Design the part of a robot's wrist that tilts and holds the tool's reducer. Datum: wrist centre, y along the tilt axis, z toward the tool.

- Tilt reducer: face at y -54, pilot 136 mm, sixteen M6 on 154 mm from 11.25°.
- Tool reducer: face at z 107, pilot 60 mm, eight M8 on 146 mm in pairs 18° apart on the diagonals.
- Bearing sleeve, 40 mm, pressed in along y at z 84 from the face y 72. Its bevel gear meets another on the z axis; both are 39 mm across.
- Gear box on the face y 72: four M8 at x ±62, z 68 and 94. It gives the second support.
- The wrist head stays still inside: radius 52 within y ±36, radius 28 up to y 67. Its stem, radius 35, runs backward; from z -110 it swells to radius 37 at z -121, then over radius 42 at z -127 and 56 at z -130 to a flange of radius 59 at z -133. A rib 24 mm wide stands on the stem toward either side, its edge sloping from y ±30 at z -88 to y ±57 at z -128. Tilt is 125° each way.

Tool load 80 kg; peak torque 950 Nm in tilt, 600 Nm at the tool. Gears run in grease. 400 a year.

The fixed head has to slide in from the side, so I give the housing one cheek and leave the other side to the gear box. It is ductile iron, sand-cast, and milled on three sides.

The cheek is a ring 13 mm thick, bored through at 136 mm for the tilt reducer. Sixteen M6 at about 16 kN each hold 16 × 16,000 × 0.15 × 0.077 = 2,960 Nm by friction, three times the peak.

The block toward the tool starts at z 57, 5 mm clear of the head. Its underside rises at 36° to both sides. At 125° of tilt that slope lies almost parallel to the stem, 42 mm from its axis, so the 35 mm stem clears it. The rim beside the tool's face comes closer to the axis. With its lower edge only rounded to 2 mm it would be at 38.0 mm, where the stem has swelled to 36.3 mm: 1.7 mm apart. So that edge has a 4 mm bevel at 45°, which leaves 3.4 mm.

The cheek is tighter still. At full tilt a square outer edge, on the face toward the head at y -41, would reach 103.5 mm along the stem, and the stem's rib begins there at 104.3 mm: less than 0.5 mm square to the rib's slope. Raw sand castings can be a millimetre out, so the two might strike. The same 4 mm bevel runs round that edge and leaves 2.8 mm. The pad for the zero mark stands out to x -88. Begun at y -47, it would pass the head's flange with 0.8 mm at one end of the tilt; it begins at y -52 and passes with 3.7 mm.

The sleeve's bore and the tool reducer's bore cross inside the block and make the room for the bevel gears. A threaded grease port in each slope opens into it. The casting is painted.

CAD program (build123d, mm):

```python
"""Tilting housing."""

import math
from dataclasses import dataclass, field
from functools import cache
from build123d import *

DRAFT = 1.2
STOCK = 3  # on machined faces of castings
PITCH = {3: 0.5, 4: 0.7, 5: 0.8, 6: 1, 8: 1.25, 10: 1.5, 12: 1.75, 16: 2, 20: 2.5}
TAP_DRILL = {3: 2.5, 4: 3.3, 5: 4.2, 6: 5, 8: 6.8, 10: 8.5, 12: 10.2, 16: 14, 20: 17.5}
PLUG = 8
PLUG_PITCH = 1
PLUG_L = 8


def polar(r, angle, centre=(0, 0)):
    return centre[0] + r * math.cos(math.radians(angle)), centre[1] + r * math.sin(math.radians(angle))


def ring(r, count, first=0, centre=(0, 0)):
    return [polar(r, first + 360 * k / count, centre) for k in range(count)]


def grid(xs, ys):
    return [(x, y) for x in xs for y in ys]


def corners(*points):
    """An outline is a list of circles (x, y, r), anticlockwise, joined by tangents; r < 0 is a hollow. This gives it from corners (x, y, radius)."""
    circles = []
    for before, (x, y, r), after in zip(points[-1:] + points, points, points[1:] + points[:1]):
        a, b = (Vector(p[0] - x, p[1] - y).normalized() for p in (before, after))
        centre = Vector(x, y) + (a + b) * (r / abs(a.cross(b).Z))
        circles.append((centre.X, centre.Y, math.copysign(r, b.cross(a).Z)))
    return circles


def oblong(x0, x1, y0, y1, r):
    return corners((x0, y0, r), (x1, y0, r), (x1, y1, r), (x0, y1, r))


def arcs(outline, inset=0):
    """The outline's arcs in turn: centre, signed radius, start and end."""
    circles, ways = [(Vector(x, y), r - inset) for x, y, r in outline], []
    for (a, ra), (b, rb) in zip(circles, circles[1:] + circles[:1]):
        angle = math.atan2((b - a).Y, (b - a).X) - math.acos((ra - rb) / (b - a).length)
        ways.append(Vector(math.cos(angle), math.sin(angle)))
    return [(c, r, c + ways[k - 1] * r, c + ways[k] * r) for k, (c, r) in enumerate(circles)]


def face_of(outline, inset=0):
    with BuildSketch() as sketch:
        if len(outline) == 1:
            with Locations(outline[0][:2]):
                Circle(outline[0][2] - inset)
        else:
            bends = arcs(outline, inset)
            with BuildLine():
                for before, (_, _, start, end) in zip(bends[-1:] + bends, bends):
                    Line(before[3], start)
                    TangentArc(start, end, tangent=start - before[3])
            make_face()
    return sketch.face()


AXES = {"X": Axis.X, "Y": Axis.Y, "Z": Axis.Z}


def plane(axis, level):
    """The sketch plane across an axis: (y, z), (x, z) or (x, y)."""
    return {"X": Plane.YZ.offset(level), "Y": Plane.XZ.offset(-level), "Z": Plane.XY.offset(level)}[axis]


def block(outline, axis, start, end, edge=0, draft=DRAFT, inset=0):
    """The outline drawn along an axis with draft; edge rounds its far end."""
    with BuildPart() as body:
        near = plane(axis, start) * face_of(outline, inset)
        if draft:
            loft([near, plane(axis, end) * face_of(outline, inset + abs(end - start) * math.tan(math.radians(draft)))], ruled=True)
        else:
            extrude(near, end - start, dir=AXES[axis].direction)
        if edge:
            fillet(body.faces().sort_by(AXES[axis])[-1 if end > start else 0].edges(), edge)
    return body.part


def prism(outline, axis, start, end, edge=0, inset=0):
    return block(outline, axis, start, end, edge, 0, inset)


def broken(profile, size):
    """A turned section (r, z) with its square outer corners chamfered."""
    turn = sum(a[0] * b[1] - a[1] * b[0] for a, b in zip(profile, profile[1:] + profile[:1]))
    points = []
    for before, p, after in zip(profile[-1:] + profile, profile, profile[1:] + profile[:1]):
        a, b = Vector(before) - Vector(p), Vector(after) - Vector(p)
        c = min(size, math.floor(4 * min(a.length, b.length)) / 10)
        if c and p[0] and abs(a.dot(b)) < 1e-6 and b.cross(a).Z * turn > 0:
            points += [tuple(Vector(p) + way.normalized() * c)[:2] for way in (a, b)]
        else:
            points.append(p)
    return points


def turned(profile, lead=0.5):
    """The section (r, z) revolved about z, with lead-in chamfers."""
    with BuildPart() as body:
        with BuildSketch(Plane.XZ):
            with BuildLine():
                Polyline(*broken(profile, lead), close=True)
            make_face()
        revolve(axis=Axis.Z)
    return body.part


def spot(way, level, at=(0, 0)):
    """A place on the face that looks toward way ("+Z", "-Y", ...), with z out of it."""
    sketch = plane(way[1], level)
    return Plane(sketch.from_local_coords(at), x_dir=sketch.x_dir, z_dir=AXES[way[1]].direction * int(way[0] + "1")).location


@dataclass
class Flat:
    """A milled face: the stock over it goes, within the outline."""
    way: str
    level: float
    outline: list
    stock: float = STOCK
    frame: Location = field(default_factory=Location)

    def cutters(self):
        return [self.frame * prism(self.outline, self.way[1], self.level, self.level + int(self.way[0] + "1") * (self.stock + 1))]


@dataclass
class Seat:
    """A bored seat with its lead-in; rough is the diameter that is open before it is cut."""
    way: str
    level: float
    d: float
    depth: float
    at: tuple = (0, 0)
    rough: float = 0
    lead: float = 0.5
    frame: Location = field(default_factory=Location)

    def cutters(self):
        r = self.d / 2
        mouth = [(r, -self.lead), (r + self.lead, 0)] if self.lead else [(r, 0)]
        return [self.frame * spot(self.way, self.level, self.at) * turned([(0, -self.depth), (r, -self.depth), *mouth, (0, 0)], 0)]


@dataclass
class Holes:
    """Holes from a face: "drill", "flat" (bottomed), "ream" or "tap". sunk: diameter and height of a spot face or counterbore over it;
    fine: the pitch of a fine thread; passage: how deep the tap drill goes on."""
    way: str
    level: float
    points: list
    d: float
    depth: float
    kind: str = "drill"
    sunk: tuple = None
    frame: Location = field(default_factory=Location)
    fine: float = 0
    passage: float = 0

    def pitch(self):
        return self.fine or PITCH[self.d]

    def places(self, lift=0):
        return [self.frame * spot(self.way, self.level, p) * Pos(0, 0, lift) for p in self.points]

    def drilled(self):
        """The drill's diameter, and the depth that its full diameter reaches."""
        if self.kind == "tap":
            return self.d - self.fine if self.fine else TAP_DRILL[self.d], max(self.depth + 2 * self.pitch(), self.passage)
        return (self.d - 0.2, self.depth + 1) if self.kind == "ream" else (self.d, self.depth)

    def cutters(self):
        drill, deep = self.drilled()
        section = [(0, -deep - (0 if self.kind == "flat" else 0.3 * drill)), (drill / 2, -deep)]
        if drill < self.d:
            section += [(drill / 2, -self.depth), (self.d / 2, -self.depth)]
        section += [(self.d / 2, 0)] + ([(self.sunk[0] / 2, 0), (self.sunk[0] / 2, self.sunk[1]), (0, self.sunk[1])] if self.sunk else [(0, 0)])
        hole = turned(section, 0)
        return [place * hole for place in self.places()]

    def threads(self):
        return [{"male": False, "d": self.d, "pitch": self.pitch(), "from": tuple(a.position), "to": tuple(b.position)} for a, b in zip(self.places(), self.places(-self.depth))]


def tapped(way, level, points, d, depth, **more):
    return Holes(way, level, points, d, depth, "tap", **more)


def plugged(way, level, points, passage, **more):
    """Grease ports: drilled through the wall, and tapped at the mouth for a taper plug."""
    return tapped(way, level, points, PLUG, PLUG_L + 2 * PLUG_PITCH, fine=PLUG_PITCH, passage=passage, **more)


def cutters(features):
    return [cutter for feature in features.values() for cutter in feature.cutters()]


WRIST_MODULE = 1.5
TRANSFER_Z = 56
TRANSFER_L = WRIST_MODULE * TRANSFER_Z
J5_CASE_BOLTS = ring(77, 16, 11.25)
J6_CASE_BOLTS = [polar(73, 90 * k + 45 + side) for k in range(4) for side in (-9, 9)]
TILT_PARTING, J5_SEAT, BOX_Y, J6_SEAT, TILT_HALF = -41, -54, 72, 107, 74
BOX_BOLTS = grid((-62, 62), (68, 94))
WEDGE_TIP, WEDGE_SLOPE = (9, 57), 36
WEDGE_HEEL = polar(71.5, WEDGE_SLOPE, WEDGE_TIP)
RIM_Z, BEVEL = 98, 4  # cheek and rim are bevelled at 45 degrees, to clear the head's rib and stem at full tilt
TILT_CUTS = {
    "J5 face": Flat("-Y", J5_SEAT, [(0, 0, 89)]),
    "J5 pilot": Seat("-Y", J5_SEAT, 136, 16, rough=130, lead=1),
    "carrier relief": Seat("-Y", J5_SEAT + 16, 118, 5, rough=112, lead=0),
    "J5 case": tapped("-Y", J5_SEAT, J5_CASE_BOLTS, 6, 17),
    "box face": Flat("+Y", BOX_Y, oblong(-78, 78, 52, 114, 2)),
    "cross sleeve": Seat("+Y", BOX_Y, 40, 64, (0, TRANSFER_L)),
    "box": tapped("+Y", BOX_Y, BOX_BOLTS, 8, 16),
    "J6 face": Flat("+Z", J6_SEAT, oblong(-78, 78, -78, 78, 2)),
    "J6 pilot": Seat("+Z", J6_SEAT, 60, 5),
    "mitre": Seat("+Z", J6_SEAT - 5, 44, 12, lead=0),
    "J6 case": tapped("+Z", J6_SEAT, J6_CASE_BOLTS, 8, 15),
    **{name: plugged("-Z", 0, [(side * 25, 0)], 29.5, frame=Pos(side * WEDGE_TIP[0], 0, WEDGE_TIP[1]) * Rot(0, -side * WEDGE_SLOPE, 0)) for name, side in (("inlet", 1), ("outlet", -1))},  # grease
}


@cache
def tilt_skin():
    cheek = [(0, 0, 87), (TILT_HALF - 6, 100, 6), (6 - TILT_HALF, 100, 6)]
    rim = oblong(-TILT_HALF - 1, TILT_HALF + 1, -BOX_Y, BOX_Y - 2, 14)
    front, wedge = J6_SEAT + STOCK, [(*WEDGE_TIP, 8), (*WEDGE_HEEL, 3), (WEDGE_HEEL[0], 104, 1)]
    with BuildPart() as housing:
        add(block(cheek, "Y", TILT_PARTING - BEVEL, J5_SEAT + 1, 2))
        add(block(cheek, "Y", TILT_PARTING - BEVEL, TILT_PARTING, draft=45))  # the cheek's bevel
        add(block([(0, 0, 86)], "Y", TILT_PARTING - 4, J5_SEAT - STOCK))
        add(prism(corners(*wedge, *((-x, z, r) for x, z, r in wedge[::-1])), "Y", TILT_PARTING - 4, 45))  # the wedge clears the head's stem at full tilt
        add(prism(oblong(-TILT_HALF, TILT_HALF, 56, front, 6), "Y", BOX_Y + STOCK, 40, 3))
        add(prism(rim, "Z", front, RIM_Z + BEVEL))
        add(block(rim, "Z", RIM_Z + BEVEL, RIM_Z, draft=45))  # the rim's bevel
        add(prism(oblong(-TILT_HALF - 1, TILT_HALF + 1, -BOX_Y, TILT_PARTING - 1, 14), "Z", RIM_Z + BEVEL, 91, 2))
        add(block(oblong(-88, -60, 86, 104, 4), "Y", -52, -64, 2))  # pad for the J6 zero mark; it clears the head's flange at full tilt
    return housing.part


@cache
def tilt_room():
    return prism([(0, 0, 65)], "Y", J5_SEAT - 15, TILT_PARTING)


with BuildPart() as housing:
    add(tilt_skin())
    add(tilt_room(), mode=Mode.SUBTRACT)
    add(cutters(TILT_CUTS), mode=Mode.SUBTRACT)

result = housing.part
```
